- Carries head, arms, legs and battery of a 0.58 kg walking robot, indoors; 500 a year.
- Datum: midway between the hip axes; x left, y back, z up, mm. Both sides alike.
- Shoulder servos inside, shoulders against x ±31: output at y -1.5, z 59.5; case 11.8 x 22.8 x 24, long side down. Boss Ø10.4, with a 6 wide nose rounded about a point 7.5 lower.
- Their M2 draw screws, threaded into a retainer on each case's bottom, pass at (y, z) = (-4.5, 67.6), (1.5, 40.4), and pull 100 N each in a fall.
- M2 threads in channels 61.5 wide, inside: tray (-20.5, -13 and 0, 24.5); partition (-4.8, 34.5 and 39.7); back plate (10, 29.5 and 62).
- Back plate's tabs, below z 73: M2 threads at (x, y) = (±24.5, 10.5).
- Neck plate, on z 74: Ø2.2 holes at (±24.5, -6.5 and 3.5); screw heads below it need Ø15 at (0, -1.5).
- Backpack, inner faces x ±32.25: Ø2.2 holes at (18, 29.5), (18, 38), (23, 60).
- Chest cover: M2.5 thumb screws at (-15.5, 32), opened daily. Its tongue lies at z 72.9 to 73.9, in front of the top, and ends at y -9.8.

Nearly everything meets this piece, and both shoulder axes must stay in line. I make top and sides from one blank of 1 mm 5052-H32, laser-cut and bent down twice, so no joint lies between the shoulders. At 500 a year that needs no press tool.

The sides' inner faces are 62 apart, which leaves the inner channels 0.25 a side. Each side has a keyhole with 0.1 of play round the servo's boss, and 2.2 holes where the neighbours have threads.

Where the neighbours have plain holes, the frame is tapped M2: four times in the top for the neck plate, and three times in an ear behind each side for the backpack. The ears reach back to y 26.5 at the top, which leaves metal round the screw at y 23.

The thumb screws are opened daily, and 1 mm of aluminium gives M2.5 only about two turns. A 4.2 hole takes a clinched steel nut instead.

The top has a 15 hole for the neck's screw heads, open to the front.

CAD program (CadQuery, mm):

```python
"""Torso frame. Top and both sides. The shoulder servos' bosses stand through the sides, whose ears reach into the backpack and carry it."""

from math import sqrt
import cadquery as cq

T, BEND_R = 1.0, 1.0
SETBACK = BEND_R + T                    # from the outer corner of a square bend to the flat
TAPPED, CLEAR, BEND_HOLE = 2.0, 2.2, 1.6
PLAY = 0.1
CLINCH_HOLE = 4.2
SERVO_W = 11.8
SERVO_L = 22.8
SERVO_END = SERVO_W / 2                 # output axis to the near end
SERVO_SHIFT = SERVO_L / 2 - SERVO_END   # output axis to the middle of the case
BOSS_D = 10.4
NOSE_W = 6.0
NOSE_L = 7.5
HORN_HEADS_D = 15.0                     # room for the heads of its screws
SHOULDER_Y = -1.5
SHOULDER_Z = 59.5
SIDE = 31.0                             # inner face of the sides: room for the retainers between the shoulder servos
TOP = 74.0                              # outer face of the top
FRAME_Y, FRAME_LOW, TOP_FRONT = (-22.5, 14.0), 21.5, -9.5
TRAY_SCREWS = [(y, 24.5) for y in (-20.5, -13.0, 0.0)]
SHOULDER_MID = SHOULDER_Z - SERVO_SHIFT
RETAINER_SCREWS = [(SHOULDER_Y + k * 3.0, SHOULDER_MID - k * 13.6) for k in (-1, 1)]
PARTITION_SCREWS = [(-4.8, z) for z in (34.5, 39.7)]
BACK_PLATE_SCREWS = [(10.0, z) for z in (29.5, 62.0)]
GUARD_SCREWS = [(18.0, 29.5), (18.0, 38.0), (23.0, 60.0)]  # round the shoulder, where a driver reaches them
TOP_SCREWS = [(x, 10.5) for x in (-24.5, 24.5)]
NECK_SCREWS = [(x, SHOULDER_Y + y) for x in (-24.5, 24.5) for y in (-5.0, 5.0)]
THUMB = (-15.5, 32.0)

(y0, y1), flat, root, tab = FRAME_Y, SIDE - BEND_R, TOP - SETBACK, -17.5
DIAGONAL = sqrt(0.5)


def at_x(x):
    """Workplane (y, z) of a wall from x to x + T."""
    return cq.Workplane("YZ", origin=(x, 0, 0))


def at_z(z):
    """Workplane (x, y) of a wall from z to z + T."""
    return cq.Workplane("XY", origin=(0, 0, z))


def bend(start, end):
    """The bend between the top and the right side, from start to end along y."""
    inner, outer = BEND_R * DIAGONAL, SETBACK * DIAGONAL
    return (
        cq.Workplane("XZ", origin=(flat, end, root))
        .moveTo(0, BEND_R)
        .threePointArc((inner, inner), (BEND_R, 0))
        .lineTo(SETBACK, 0)
        .threePointArc((outer, outer), (0, SETBACK))
        .close()
        .extrude(end - start)
    )


def bend_mark(y):
    """Cutter for a hole on the bend line."""
    small, large = [flare * BEND_HOLE / 2 for flare in (0.65, 1.25)]  # bending opens it on the outside
    inside = cq.Vector(flat + 0.4 * DIAGONAL, y, root + 0.4 * DIAGONAL)
    return cq.Workplane(obj=cq.Solid.makeCone(small, large, SETBACK - 0.2, inside, cq.Vector(1, 0, 1)))


top = (
    at_z(TOP - T)
    .moveTo(0, (TOP_FRONT + y1) / 2)
    .rect(2 * flat, y1 - TOP_FRONT)
    .extrude(T)
    .moveTo(0, SHOULDER_Y)
    .circle(HORN_HEADS_D / 2)
    .cutBlind(T)
    .moveTo(0, (TOP_FRONT - 1 + SHOULDER_Y) / 2)
    .rect(12, SHOULDER_Y - TOP_FRONT + 1)
    .cutBlind(T)
    .pushPoints(NECK_SCREWS)
    .circle(TAPPED / 2)
    .cutBlind(T)
    .pushPoints(TOP_SCREWS)
    .circle(CLEAR / 2)
    .cutBlind(T)
)
top_tab = (
    at_z(TOP - T)
    .moveTo(flat - 3, (y0 + tab) / 2)
    .rect(6, tab - y0)
    .extrude(T)
    .edges("|Z and <X")
    .fillet(2)
)

ear = (
    at_x(SIDE)
    .polyline([(y1, 26.5), (21.5, 26.5), (27.0, 63.5), (y1, 63.5)])
    .close()
    .extrude(T)
    .edges("|X").edges("<Z").edges(">Y")
    .fillet(2)
    .edges("|X").edges(">Y")
    .fillet(3)
)
window = (
    at_x(SIDE)
    .polyline([(-1.8, 34.0), (5.0, 34.0), (-1.8, 39.5)])
    .close()
    .extrude(T)
    .edges("|X")
    .fillet(0.5)
)
nose = NOSE_W + 2 * PLAY
side = (
    at_x(SIDE)
    .polyline([(y0 - 1.5, FRAME_LOW), (y1, FRAME_LOW), (y1, root), (y0, root), (y0, 29.0), (y0 - 1.5, 27.0)])
    .close()
    .extrude(T)
    .edges("|X").edges("not >Z")
    .fillet(2)
    .union(ear)
    .cut(window)
    .pushPoints([(-16.0, 61.0), (-16.0, 44.0)])
    .slot2D(12.5, 7.0, 90)
    .cutBlind(T)
    # The opening for a servo's boss. Set off by its play, it is a seat on which the boss is pressed
    .moveTo(SHOULDER_Y, SHOULDER_Z)
    .circle(BOSS_D / 2 + PLAY)
    .cutBlind(T)
    .moveTo(SHOULDER_Y, SHOULDER_Z - NOSE_L / 2)
    .slot2D(NOSE_L + nose, nose, 90)
    .cutBlind(T)
    .pushPoints(TRAY_SCREWS + PARTITION_SCREWS + BACK_PLATE_SCREWS + RETAINER_SCREWS)
    .circle(CLEAR / 2)
    .cutBlind(T)
    .pushPoints(GUARD_SCREWS)
    .circle(TAPPED / 2)
    .cutBlind(T)
    .moveTo(*THUMB)
    .circle(CLINCH_HOLE / 2)
    .cutBlind(T)
)

front_bend = bend(TOP_FRONT, y1)
for y in (-6.5, 3.5, 10.5):
    front_bend = front_bend.cut(bend_mark(y))
side = side.union(front_bend).union(bend(y0, tab)).union(top_tab)

result = top.union(side).union(side.mirror("YZ"))
```
